The open top of a survey drone's round body needs an inward edge that carries a stiffening frame and the dome's seal. Measured from the body's centre and the top of its wall, the wall runs from radius 154.3 to 155.7 mm; the frame is a disc of 147.5 mm radius and 1.2 mm thickness whose underside lies level with the wall's top, on twelve M3 screws at radius 142 mm, 4° to each side of every arm and 33° anticlockwise past it (arms at 45°, 135°, 225° and 315°); a foam ring between radii 148.6 and 151.4 mm sits 1 mm above, under a dome lip of 151.4 mm radius. Each arm presses on the frame with up to 260 N, studs in the wall begin 6 mm below its top, within 24 mm to each side of every arm's axis the wall is 1.6 mm thicker inside from 5.1 mm below its top downward, it rains, and 500 are needed a year.

The edge has to sit firmly in a thin wall, hold twelve threads and keep a seal flat. A ring moulded in PA6-GF30 does all three in one piece. A tongue 5 mm deep and 1.6 mm thick enters the wall with 0.1 mm for glue, and ends 1 mm above the studs and 0.1 mm above the thicker wall at the arms, so it can't be made deeper.

The opening has a radius of 148 mm, so the frame drops in with 0.5 mm all round. Round the opening a ledge carries the foam 1 mm above the wall's top, and a rounded edge rises to 3.5 mm outside the dome's lip, which shelters the seal from spray.

Twelve lugs reach in to the screws. Each is a 2 mm plate that widens from a 7.5 mm boss to 24 mm at the tongue, with a rib underneath, so that the frame's push spreads along the glue line. The bosses take 5 mm threaded inserts, since M3 threads cut in nylon wouldn't last repeated opening. All upright faces have at least 0.6° of draft.

The model, in FreeCAD:

```python
"""Body rim."""

import math
import FreeCAD as App
import Part
from FreeCAD import Vector

ARM_Z = 355
CW, CCW = -1, 1
ROTORS = [  # name, bearing of the arm, hand seen from above, bearing of one blade; the aircraft faces -y
    ("front left rotor", -45, CW, 60),
    ("rear left rotor", 45, CCW, 2),
    ("rear right rotor", 135, CW, 49),
    ("front right rotor", -135, CCW, 70),
]
DRAFT = 0.6  # of cores, bosses and ribs
LEAN = math.tan(math.radians(DRAFT))
BOND = 0.1  # glue line
LEAD_IN = 0.5
INSERT_L = 5
BELLY_Z, BELLY_R, WALL_TOP = 295, 124.5, 381
BILGE_R, BILGE_SWEEP = 22, 62
FLANK_R = (ARM_Z - BELLY_Z - BILGE_R * (1 - math.cos(math.radians(BILGE_SWEEP)))) / math.cos(math.radians(BILGE_SWEEP))
BODY_R = BELLY_R + (BILGE_R - FLANK_R) * math.sin(math.radians(BILGE_SWEEP)) + FLANK_R
SIDE_T = 1.9
BOSS_D = 7.5
RIM_R, RIM_OPEN_R, RIM_H = BODY_R - (WALL_TOP - ARM_Z) * LEAN, 148, 3.5
RIM_SEAT_R, RIM_SEAT_T, RIM_TONGUE_H, RIM_TONGUE_T, RIM_LAND = 151.6, 1, 5, 1.6, 1.2
RIM_LUG_R, RIM_LUG_W, RIM_LUG_T = 142, 24, 2  # lugs under the top frame
RIM_LUGS = [bearing + turn for _, bearing, _, _ in ROTORS for turn in (-4, 4, 33)]  # two over each arm, one between arms


def post(d, top, bottom, lean=LEAN):
    """An upright boss or core pin with draft, d across at its top."""
    return Part.makeCone(d / 2 + (top - bottom) * lean, d / 2, top - bottom, Vector(0, 0, bottom))


def insert_hole(d):
    """The drafted hole for a threaded insert, its mouth on z = 0."""
    return post(d + 1 + INSERT_L * LEAN, 0, -INSERT_L, -LEAN)


def drafted_plate(points, depth):
    """A plate with its top on z = 0, narrowing downwards with the draft."""
    top = Part.makePolygon([Vector(x, y, 0) for x, y in points + points[:1]])
    bottom = top.makeOffset2D(-depth * LEAN, 2)
    bottom.translate(Vector(0, 0, -depth))
    return Part.makeLoft([top, bottom], True, True)


def rim_lug(reach):
    """A boss for an insert at the origin, tied to the rim's tongue by a plate and a rib that reach so far."""
    plate = drafted_plate([(0, -BOSS_D / 2 + 0.2), (reach - 0.5, -RIM_LUG_W / 2), (reach, 0), (reach - 0.5, RIM_LUG_W / 2), (0, BOSS_D / 2 - 0.2)], RIM_LUG_T)
    rib = drafted_plate([(0, -RIM_LUG_T / 2), (reach, -RIM_LUG_T / 2), (reach, RIM_LUG_T / 2), (0, RIM_LUG_T / 2)], INSERT_L)
    lug = plate.fuse([rib, post(BOSS_D, 0, -INSERT_L, -LEAN)]).removeSplitter()
    return lug.cut(insert_hole(3))


tongue_r = BODY_R - SIDE_T + (WALL_TOP - ARM_Z) * LEAN - BOND
slip = RIM_TONGUE_H * LEAN
edge = [Vector(r, 0, z) for r, z in [
    (RIM_SEAT_R + 0.5, RIM_H), (RIM_SEAT_R, RIM_SEAT_T), (RIM_OPEN_R + 0.1, RIM_SEAT_T), (RIM_OPEN_R, 0), (RIM_OPEN_R + 0.1, -RIM_SEAT_T),
    (tongue_r - RIM_TONGUE_T, -RIM_SEAT_T), (tongue_r - RIM_TONGUE_T + slip, -RIM_TONGUE_H), (tongue_r - slip - LEAD_IN, -RIM_TONGUE_H),
    (tongue_r - slip, 1 - RIM_TONGUE_H), (tongue_r, 0), (RIM_R, 0), (RIM_R - RIM_LAND * LEAN, RIM_LAND),
]]
chord = edge[0] - edge[-1]
sagitta = RIM_H - math.sqrt(RIM_H**2 - (chord.Length / 2) ** 2)
crown = (edge[0] + edge[-1]) * 0.5 + Vector(chord.z, 0, -chord.x).normalize() * sagitta
arc = Part.Arc(edge[-1], crown, edge[0]).toShape()
profile = Part.Face(Part.Wire(Part.makePolygon(edge).Edges + [arc]))
profile.rotate(Vector(0, 0, 0), Vector(0, 0, 1), RIM_LUGS[0])  # hides the seam in a lug
rim = profile.revolve(Vector(0, 0, 0), Vector(0, 0, 1), 360)

lug = rim_lug(tongue_r - RIM_TONGUE_T / 2 - RIM_LUG_R).translated(Vector(RIM_LUG_R, 0, 0))
lugs = [lug.rotated(Vector(0, 0, 0), Vector(0, 0, 1), bearing) for bearing in RIM_LUGS]

result = rim.fuse(lugs).removeSplitter()
Part.show(result)
```
